The front body of a gerotor oil motor holds the shaft's bearings and seals and closes one side of the rotors. Datum: its mounting face, z = 0, positive to the rear.

- Mount: recess 45.25 mm across, 3 deep; four 5/16-18 threads on a 50.8 mm square.
- Ball bearing: 34.925 × 11.11 mm from z = 2, held by a bore ring in front.
- Seal cartridge: 34.9 mm stepping to 33.3 mm, z = 13.1 to 26.6; leak groove at z = 18.6, between O-rings at z = 15.3 and 24.1 that seal in the bore.
- Spacer, thrust bearing and the shaft's retaining ring: up to 29.8 mm across, to z = 34.7.
- Needle cup: 20.64 × 19.05 mm, ending at z = 54.4.
- Rotor housing at z = 55: O-ring 60 × 2, centred 2.8 mm below the axis; dowels 6 mm at (−20, 35) and 5 mm at (20, −35); four 5/16-18 screws on a 66 mm square.
- Opposite, two oil ports face the rotors: arcs 8 mm wide at radius 19.5 mm, centred 1.4 mm below the axis. The return port is at +x, its round ends centred at −49° and 67°; the pressure port mirrors it at −x.
- 152 bar parts the rear joint with 25 kN; each bearing takes 3.5 kN.
- No separate drain hose. 4,000 a year.

All the bores must share one axis and the rear face must seal against moving rotors, so this is a stiff sand casting in GJL-300, bored in line and ground at the back.

The rear plate is about 16 mm thick and tapped right through, so the screws use its full depth. A 46 mm neck leaves at least 5.5 mm of wall round the seal cartridge, and ribs tie it to the plate. The bore narrows in steps from the front, so the loaded shaft goes in from one side and the cartridge stops on a shoulder.

Kidney recesses 2 mm deep mirror the far ports and balance the oil's push on the rotors' sides. Leakage has no hose of its own, so a 4 mm drilling vents the seal's room to the return recess. Two 2.5 mm weep holes point downwards at the cartridge's leak groove. The mounting face carries a 45.2 mm spigot.

CAD program (FreeCAD, mm):

```python
"""Motor body."""

import FreeCAD as App
import Part
from FreeCAD import Vector
from math import cos, radians, sin, sqrt, tan

UNC_5_16 = (7.94, 1.411, 6.6)
SPOT_T = 1.5
EDGE = 0.4  # chamfer on the cut edges that a hand meets
BOX_W = 66
BOX_R = 7.5
MOTOR_BOLTS = 50.8
SPIGOT_D = 45.25
SPIGOT_H = 2.5
CLEAR_5_16 = 8.5
BODY_L = 55
BODY_FLANGE = 6.5
BODY_PLATE = 38.5
TAP_EXIT = 38.7
NECK_R = 23
END_BOLTS = 66
NECK, NECK_PAD, NECK_COLLAR = [(NECK_R, 4), (NECK_R, 25, 14), (31, 41)], (26, 11), [(25.5, 4), (25.5, 15.5, 1.5), (22, 17)]
SIDE_RIB, TOP_RIB = [(4, 29, 29), (41, 39, 39)], [(6, 31, 32), (17, 38, 35.5), (41, 42, 42)]  # z, reach to either side
DRAIN_BOSS, DRAIN_BOSS_Z = [(12, 0), (11, 42.8, 1)], 28.5
BACK_SPOT_D, BACK_SPOTS, BACK_SPOT_T = 50, 73, 5
BALL_D = 34.925
BALL_W = 11.11
BALL_Z = 2
NEEDLE_D = 20.64
THRUST_D = 30
THRUST_Z = 35.3
NEEDLE_SINK, NEEDLE_LEAD = 0.6, 0.35  # the cups lie under the rotor faces and leave the drains open
BORE_GROOVE = (37.1, BALL_Z - 1.4, 1.4)
CARTRIDGE_Z = BALL_Z + BALL_W
CARTRIDGE_L = 13.5
STEP_D, STEP_Z = 33.4, CARTRIDGE_Z + 7  # the rear O-ring passes ring groove and weep holes untouched, and seals in this step
WEEP_D, WEEP_Z, WEEP_ANGLES = 2.5, 5.5, (245, 295)
OFFSET = 2.8
KIDNEY_R = 19.5
KIDNEY_W = 8
SHADOW_T = 2
KIDNEY_ENDS = (-49, 67)  # each land is as wide as the pocket that crosses it: 17.6 at the largest, 7.2 at full mesh
DRAIN_T, DRAIN_D, DRAIN_X = 1.5, 4, 14.5
FACE_RING, FACE_GROOVE_W, FACE_GROOVE_T = 60, 2.5, 1.55
DOWELS, DOWEL_T, DOWEL_GRIP = [(-20, 35, 6), (20, -35, 5)], 7, 0.01  # x, y, diameter; tight in the body only


def polar(r, angle):
    return Vector(r * cos(radians(angle)), r * sin(radians(angle)), 0)


def square(side):
    return [(x * side / 2, y * side / 2) for x, y in ((1, 1), (-1, 1), (-1, -1), (1, -1))]


def outline(*corners):
    """A closed wire through (x, y) or (x, y, corner radius)."""
    points = [Vector(c[0], c[1], 0) for c in corners]
    turns = []  # start, middle and end of each corner
    for i, (p, c) in enumerate(zip(points, corners)):
        if len(c) == 2:
            turns.append((p, None, p))
            continue
        r = c[2]
        back = (points[i - 1] - p).normalize()
        ahead = (points[(i + 1) % len(points)] - p).normalize()
        half = back.getAngle(ahead) / 2
        middle = p + (back + ahead).normalize() * (r / sin(half) - r)
        turns.append((p + back * (r / tan(half)), middle, p + ahead * (r / tan(half))))
    edges = []
    for i, (start, middle, end) in enumerate(turns):
        edges.append(Part.LineSegment(turns[i - 1][2], start).toShape())
        if middle is not None:
            edges.append(Part.Arc(start, middle, end).toShape())
    return Part.Wire(edges)


def turned(*corners):
    """A round body from its half section in (radius, z)."""
    section = Part.Face(outline(*corners))
    section.rotate(Vector(0, 0, 0), Vector(1, 0, 0), 90)
    return section.revolve(Vector(0, 0, 0), Vector(0, 0, 1), 360)


def solid(*corners):
    """The same, filled to the axis."""
    return turned((0, corners[0][1]), *corners, (0, corners[-1][1]))


def drilled(d, depth):
    """A hole from z = 0 down, with the drill's point."""
    return turned((0, 0), (d / 2, 0), (d / 2, -depth), (0, -depth - d / 2 * tan(radians(20))))


def rim_of(part, z):
    """The outline of the largest flat face at that height."""
    faces = [f for f in part.Faces if abs(f.CenterOfMass.z - z) < 0.01]
    return max(faces, key=lambda f: f.Area).OuterWire


def barrel(corner, mid, radius):
    """A square with bowed sides."""
    (x, y), (a, b) = corner, mid
    side_r = (y ** 2 + (a - x) ** 2) / (2 * (a - x))
    top_r = (x ** 2 + (b - y) ** 2) / (2 * (b - y))
    side_c, top_c = Vector(a - side_r, 0, 0), Vector(0, b - top_r, 0)
    # the corner's centre lies one radius inside both bows
    r1, r2 = side_r - radius, top_r - radius
    across = top_c - side_c
    d = across.Length
    u = across * (1 / d)
    along = (r1 ** 2 - r2 ** 2 + d ** 2) / (2 * d)
    c = side_c + u * along + Vector(-u.y, u.x, 0) * sqrt(r1 ** 2 - along ** 2)
    if c.x < 0 or c.y < 0:
        c = side_c + u * along - Vector(-u.y, u.x, 0) * sqrt(r1 ** 2 - along ** 2)
    s = side_c + (c - side_c) * (side_r / r1)
    t = top_c + (c - top_c) * (top_r / r2)
    m = c + ((s - c) + (t - c)).normalize() * radius
    edges = []
    for k in (1, -1):
        for arc in (
            ((s.x, -s.y), (a, 0), (s.x, s.y)),
            ((s.x, s.y), (m.x, m.y), (t.x, t.y)),
            ((t.x, t.y), (0, b), (-t.x, t.y)),
            ((-t.x, t.y), (-m.x, m.y), (-s.x, s.y)),
        ):
            edges.append(Part.Arc(*[Vector(k * px, k * py, 0) for px, py in arc]).toShape())
    return Part.Wire(edges)


def blend(body, shape, radius):
    """Adds a shape to a casting, with a fillet where they meet."""
    both = body.fuse(shape).removeSplitter()
    old = Part.makeCompound(body.Edges + shape.Edges)
    seam = []
    for e in both.Edges:
        middle = Part.Vertex(e.valueAt((e.FirstParameter + e.LastParameter) / 2))
        if old.distToShape(middle)[0] > 0.001:
            seam.append(e)
    return both.makeFillet(radius, seam)


BODY_FACE = barrel((39.5, 39.5), (41.5, 43.5), 6)
BODY_FRONT = outline(*[(k * (BOX_W / 2 + out), k * y, *r) for k in (1, -1) for out, y, *r in ((-0.4, -BOX_W / 2, BOX_R), (0.4, 0), (-0.4, BOX_W / 2, BOX_R))])


def kidney(start, end):
    """A slot with round ends along the kidney circle."""
    centre = Vector(0, -OFFSET / 2, 0)
    inner, outer, mid = KIDNEY_R - KIDNEY_W / 2, KIDNEY_R + KIDNEY_W / 2, (start + end) / 2
    arcs = [
        (polar(outer, start), polar(outer, mid), polar(outer, end)),
        (polar(outer, end), polar(KIDNEY_R, end) + polar(KIDNEY_W / 2, end + 90), polar(inner, end)),
        (polar(inner, end), polar(inner, mid), polar(inner, start)),
        (polar(inner, start), polar(KIDNEY_R, start) + polar(KIDNEY_W / 2, start - 90), polar(outer, start)),
    ]
    return Part.Wire([Part.Arc(*[centre + p for p in arc]).toShape() for arc in arcs])


def port_face(depth):
    """What is sunk into a face beside the rotors, from z = 0 down: kidneys, a drain to the return side, the O-ring groove, dowel holes."""
    low, high = KIDNEY_ENDS
    tools = [Part.Face(kidney(start, start + high - low)).extrude(Vector(0, 0, -depth)) for start in (low, 180 - high)]
    tools.append(solid((NEEDLE_D / 2 + NEEDLE_LEAD, 0), (NEEDLE_D / 2 - NEEDLE_LEAD, -2 * NEEDLE_SINK)))  # leads the cup in
    tools.append(Part.makeBox(KIDNEY_R, KIDNEY_W, DRAIN_T, Vector(0, -KIDNEY_W / 2, -DRAIN_T)))
    base = Vector(0, -OFFSET, -FACE_GROOVE_T)
    groove = Part.makeCylinder(FACE_RING / 2 + FACE_GROOVE_W, FACE_GROOVE_T, base)
    tools.append(groove.cut(Part.makeCylinder(FACE_RING / 2, FACE_GROOVE_T, base)))
    for x, y, d in DOWELS:
        tools.append(Part.makeCylinder((d - DOWEL_GRIP) / 2, DOWEL_T, Vector(x, y, -DOWEL_T)))
        tools.append(drilled(d - 0.2, DOWEL_T + 1).translated(Vector(x, y, 0)))
    return tools[0].multiFuse(tools[1:])


SPIGOT = [(SPIGOT_D / 2 - 0.5, -SPIGOT_H), (SPIGOT_D / 2 - 0.025, 0.5 - SPIGOT_H), (SPIGOT_D / 2 - 0.025, 0)]
BODY_BORE = [(BALL_D / 2 + 0.5, -SPIGOT_H), (BALL_D / 2, 1.2 - SPIGOT_H), (BALL_D / 2, STEP_Z), (STEP_D / 2, STEP_Z + 2), (STEP_D / 2, CARTRIDGE_Z + CARTRIDGE_L),
             (THRUST_D / 2, CARTRIDGE_Z + CARTRIDGE_L), (THRUST_D / 2, THRUST_Z), (NEEDLE_D / 2, THRUST_Z), (NEEDLE_D / 2, BODY_L + 3)]
GROOVE_RAMP = [(BALL_D / 2, BALL_Z + 0.9), (BALL_D / 2 + 0.5, BALL_Z)]  # leads the front O-ring out of the ring groove
DRAIN_L = BODY_L - THRUST_Z + 2


def rib(angle, stations):
    """A pair of ribs that widen toward the rear flange."""
    wires = []
    for z, a, b in stations:
        wire = outline((0, 4.3), (-a, 3.2, 2.5), (-a, -3.2, 2.5), (0, -4.3), (b, -3.2, 2.5), (b, 3.2, 2.5))
        wire.rotate(Vector(0, 0, 0), Vector(0, 0, 1), angle)
        wire.translate(Vector(0, 0, z))
        wires.append(wire)
    return Part.makeLoft(wires, True, False, False, 8)


def body_neck():
    neck = solid(*NECK)
    neck.rotate(Vector(0, 0, 0), Vector(0, 0, 1), -90)
    boss = solid(*DRAIN_BOSS)
    boss.rotate(Vector(0, 0, 0), Vector(0, 0, 1), -90)
    boss.rotate(Vector(0, 0, 0), Vector(1, 0, 0), -90)
    boss.translate(Vector(0, 0, DRAIN_BOSS_Z))
    neck = blend(neck, boss, 3)  # blind boss for a case drain
    x, y = NECK_PAD
    pad = Part.Face(outline((x + 1.3, 0), (x, y, 3), (-x, y, 3), (-x - 1.3, 0), (-x, -y, 3), (x, -y, 3)))
    pad = pad.extrude(Vector(0, 0, NECK[-1][1] - NECK[0][1])).translated(Vector(0, 0, NECK[0][1]))
    neck = blend(neck, pad, 2)
    return blend(neck, rib(0, SIDE_RIB), 1.5)


def body_casting():
    """Parted in the plane of its side ribs."""
    front, back = BODY_FLANGE + SPOT_T, BODY_PLATE - 0.6
    front_flange = Part.Face(BODY_FRONT).extrude(Vector(0, 0, 12))
    rear_flange = Part.Face(BODY_FACE).extrude(Vector(0, 0, 20)).translated(Vector(0, 0, BODY_L - 20))
    # draft between the flanges
    gap = [(0, front + 0.9), (46, front - 0.3), (46, back + 1.2), (0, back), (-46, back + 1.2), (-46, front - 0.3)]
    gap = Part.makePolygon([Vector(-50, y, z) for y, z in gap + gap[:1]])
    casting = front_flange.fuse(rear_flange).cut(Part.Face(gap).extrude(Vector(100, 0, 0)))
    casting = blend(casting, body_neck(), 1.5)
    casting = casting.fuse(rib(90, TOP_RIB)).removeSplitter()
    return casting.fuse([solid(*NECK_COLLAR), solid(*SPIGOT)]).removeSplitter()


body = body_casting()
for z in (0, BODY_L):
    body = body.makeChamfer(EDGE, rim_of(body, z).Edges)
root, z, width = BORE_GROOVE
body = body.cut([solid(*BODY_BORE), Part.makeCylinder(root / 2, width, Vector(0, 0, z)), solid(*GROOVE_RAMP)])
body = body.cut(port_face(SHADOW_T).translated(Vector(0, 0, BODY_L)))
# vents the lip seal's room past the cup to the return side
body = body.cut(drilled(DRAIN_D, DRAIN_L).translated(Vector(DRAIN_X, 0, BODY_L)))
body = body.cut([Part.makeCylinder(BACK_SPOT_D / 2, BACK_SPOT_T, Vector(x, y, BODY_FLANGE)) for x, y in square(BACK_SPOTS)])
seats = [e for e in body.Edges if abs(e.BoundBox.ZMin - BODY_FLANGE) < 0.01 and abs(e.BoundBox.ZMax - BODY_FLANGE) < 0.01]
seats.sort(key=lambda e: e.Length)
body = body.makeChamfer(EDGE, seats[:-4])  # all but the feet of the four steps
body = body.cut([Part.makeCylinder(CLEAR_5_16 / 2, BODY_FLANGE, Vector(x, y, 0)) for x, y in square(MOTOR_BOLTS)])
tap_r = UNC_5_16[0] / 2
for x, y in square(END_BOLTS):
    hole = Part.makeCylinder(tap_r, 20, Vector(x, y, BODY_L - 20))
    mouth = Part.makeCone(tap_r + 2 * EDGE, tap_r - EDGE, 3 * EDGE, Vector(x, y, TAP_EXIT - EDGE))
    body = body.cut([hole, mouth])
body = body.cut([Part.makeCylinder(WEEP_D / 2, 25, Vector(0, 0, CARTRIDGE_Z + WEEP_Z), polar(1, a)) for a in WEEP_ANGLES])

result = body
Part.show(result)
```
